This is the outer right panel of a cooking station. It lets warm air and sound out and keeps hose water from running in; 300 are needed a year.

Use y from the cabinet's front and z from the floor. The panel lies on the frame with M4 nuts at (38, 114), (694, 114), (687, 795) and (102, 732). It fits between the front post at y = 30 and the rear bay at y = 705, down to the base's edge at z = 106. Above it hangs the deck's skirt: its lower edge is level at z = 803 and, toward the front, follows a 45° line 32 below the deck's slope, which runs from (0, 690) to (145, 835).

The inverter bay is open behind z = 660 to 780 and blows out about 95 m³/h on this side. A box of pump motors lies behind z = 472 to 645. A speaker with a 66 mm cone is centred at (443, 724). Two pieces that are fitted to the panel's inside afterwards hold back hose water: a baffle welded behind each group of louvres, whose sill leads water out again through the lowest of them, and a water-repellent acoustic mesh, 104 mm along y and 88 mm high, stuck on centrally behind the speaker's holes. No finger may get in.

Sixty louvres and several hundred small holes point to the turret press, which forms a louvre at each stroke and needs no special die set at this volume. The sheet is 304, 1 mm thick, and stays flat round its edge.

Each louvre is 52 × 10 mm and stands out 5 mm, with its mouth facing down so that water running down the panel passes over it. The clear mouth is 4 mm high, which keeps fingers out. Thirty louvres serve the inverters. Each mouth is about 184 mm², so 95 m³/h leaves at 4.8 m/s. Thirty more, lower down, vent the pump motors.

The speaker gets a field of 23 × 19 holes, 2.4 mm wide at 4 mm pitch, centred on its cone.

The outline follows the deck's skirt with a gap of 0.5 mm along the top and 0.9 mm on the slope. Four 4.5 mm holes take the M4 screws.

The model, in build123d:

```python
"""Right side panel. It lies flat with its outside up: x is y from the cabinet's front, and y is z from the floor."""

import math
from build123d import *

THIN = 1
M3 = 3
M4 = 4
M5 = 5
M6 = 6
CLEAR = {M3: 3.4, M4: 4.5, M5: 5.5, M6: 6.6}
UNDER = 106
POST_DEEP = 30
BAY = 705  # the rear service bay begins
POST_TOP = 802.5
PANEL_SCREWS = [(38, 114), (694, 114), (687, 795), (102, 732)]
LOUVRE_L, LOUVRE_W, LOUVRE_H = 52, 10, 5
LOUVRE_PITCH, LOUVRE_COUNT = (60, 18), (3, 5)
LOUVRE_GROUPS = [(231, 685), (535, 685), (246, 514), (467, 514)]  # middle of each group's lowest front louvre
GRILLE_AT, GRILLE_D, GRILLE_PITCH, GRILLE_COUNT = (399, 688), 2.4, 4, (23, 19)
PLANES = {"X": Plane.YZ, "Y": Plane.XZ, "Z": Plane.XY}
CUT, KEEP = Mode.SUBTRACT, Mode.INTERSECT


def rect(a0, b0, a1, b1, r=0):
    return [(a0, b0, r), (a1, b0, r), (a1, b1, r), (a0, b1, r)]


def centred(w, h, r=0, at=(0, 0)):
    return rect(at[0] - w / 2, at[1] - h / 2, at[0] + w / 2, at[1] + h / 2, r)


def outline(points):
    """A face through corners (a, b) or (a, b, radius)."""
    ends, edges = [], []
    for before, p, after in zip(points[-1:] + points[:-1], points, points[1:] + points[:1]):
        at, r = Vector(*p[:2]), p[2] if len(p) > 2 else 0
        back, on = (Vector(*before[:2]) - at).normalized(), (Vector(*after[:2]) - at).normalized()
        half = math.acos(max(-1, min(1, back.dot(on)))) / 2
        reach = r / math.tan(half) if r else 0
        ends.append((at + back * reach, at + (back + on).normalized() * (r / math.sin(half) - r) if r else None, at + on * reach))
    for (start, crown, end), following in zip(ends, ends[1:] + ends[:1]):
        if crown is not None:
            edges.append(Edge.make_three_point_arc(start, crown, end))
        if (following[0] - end).length > 1e-6:
            edges.append(Edge.make_line(end, following[0]))
    return Face(Wire(edges))


def slab(axis, shape, start, end, mode=Mode.ADD, draft=0):
    """Extrudes an outline from start to end along X (drawn in y, z), Y (x, z), Z (x, y) or a plane's normal."""
    plane = PLANES[axis] if isinstance(axis, str) else axis
    way = Vector(0, 1, 0) if isinstance(axis, str) and axis == "Y" else plane.z_dir
    way_out = way * math.copysign(1, end - start)
    face = Pos(way * start) * (plane * (outline(shape) if isinstance(shape, list) else shape))
    face = face if face.normal_at().dot(way_out) > 0 else -face
    extrude(face, amount=abs(end - start), taper=draft, mode=mode)


PANEL = [(POST_DEEP, UNDER), (BAY - 2, UNDER), (BAY - 2, POST_TOP), (159, POST_TOP), (POST_DEEP, 673.5)]
LOUVRES = [(y + LOUVRE_PITCH[0] * i, z + LOUVRE_PITCH[1] * k) for y, z in LOUVRE_GROUPS for i in range(LOUVRE_COUNT[0]) for k in range(LOUVRE_COUNT[1])]
GRILLE = [(GRILLE_AT[0] + GRILLE_PITCH * i, GRILLE_AT[1] + GRILLE_PITCH * k) for i in range(GRILLE_COUNT[0]) for k in range(GRILLE_COUNT[1])]
side = 1
grille = True

with BuildPart() as hood:
    l, w = LOUVRE_L / 2, LOUVRE_W / 2
    slab("X", [(-w, 0), (w, 0), (-w, LOUVRE_H)], -l, l)
    slab("Y", [(-l, 0), (l, 0), (l - LOUVRE_H, LOUVRE_H), (LOUVRE_H - l, LOUVRE_H)], -w, w, KEEP)
with BuildPart() as louvre:
    slab("Z", centred(LOUVRE_L, LOUVRE_W), 0, THIN)
    add(Pos(0, 0, THIN) * hood.part)
    add(hood.part, mode=CUT)
spots = [(side * y, z) for y, z in LOUVRES]
circles = [((side * y, z), CLEAR[M4]) for y, z in PANEL_SCREWS] + [(p, GRILLE_D) for p in GRILLE if grille]
openings = [outline(centred(LOUVRE_L, LOUVRE_W, 0, p)).outer_wire() for p in spots] + [Pos(*p) * Wire.make_circle(d / 2) for p, d in circles]
blank = Face(outline([(side * y, z) for y, z in PANEL][::side]).outer_wire(), openings)
with BuildPart() as panel:
    extrude(blank, THIN, dir=(0, 0, 1))
    with Locations(*spots):
        add(louvre.part)

result = panel.part
```
